The undriven end of a robot's roller brush turns on a bearing of 15 x 35 x 14, and the bearing needs a fixed journal. Measure outward from the end of the brush core, where the bearing's inner face lies. The bearing ends at 14, a loose collar follows to 20, and then a plastic end block with a 15.2 bore begins. Inside the block a square tube is pierced at 15.5; its outer face is at 46. From outside, an M8 x 20 screw comes through an 8.4 hole, with its head seated at 53.6, and must draw bearing, collar and block together. The hollow core leaves free space behind the bearing. Expect 70 N across the journal, 200 N in jolts, with salt and slush. Five a year.

The screw can clamp the row only if the journal has a shoulder behind the bearing. I turn both from one bar of 420 stainless, which stands slush better than plain steel.

The shoulder is 20 across and 4 thick, and bears on the inner ring alone. The journal is 14.96, so the ring slides on by hand. It is 45.5 long and sits in both walls of the square tube, but ends 0.5 short of the outer face. The screw can therefore pull the row tight before the stub meets the block's outer cheek. The end has a 0.8 chamfer for entry.

An M8 thread 17 deep takes the screw, which reaches about 12 in. Strength isn't critical: 200 N at 13 mm from the block gives 2.6 N m on 329 mm³, or 8 MPa. The bearing sets the diameter.

The model, in FreeCAD:

```python
"""Idle stub."""

import FreeCAD as App
import Part
from FreeCAD import Vector

BRUSH_BEARING = (15, 35, 14)
AXLE_PLAY = 0.04
TUBE = 20
SIDE_X = 550
CORE_HALF = 514


def turned(profile):
    """A body of revolution about z, from (diameter, z) corners."""
    points = [Vector(d / 2, 0, z) for d, z in profile]
    half = Part.Face(Part.makePolygon(points + points[:1]))
    return half.revolve(Vector(0, 0, 0), Vector(0, 0, 1), 360)


def drill(shape, z, d, depth):
    return shape.cut(Part.makeCylinder(d / 2, depth + 1, Vector(0, 0, z - depth)))


JOURNAL = BRUSH_BEARING[0] - AXLE_PLAY
IDLE_STUB_L = SIDE_X + TUBE / 2 - CORE_HALF - 0.5
IDLE_STUB = [(20, -4), (20, 0), (JOURNAL, 0), (JOURNAL, IDLE_STUB_L - 0.8), (JOURNAL - 1.6, IDLE_STUB_L)]
IDLE_THREAD = (8, 17)

stub = turned([(0, IDLE_STUB[0][1]), *IDLE_STUB, (0, IDLE_STUB_L)])
stub = drill(stub, IDLE_STUB_L, *IDLE_THREAD)

result = stub
Part.show(result)
```
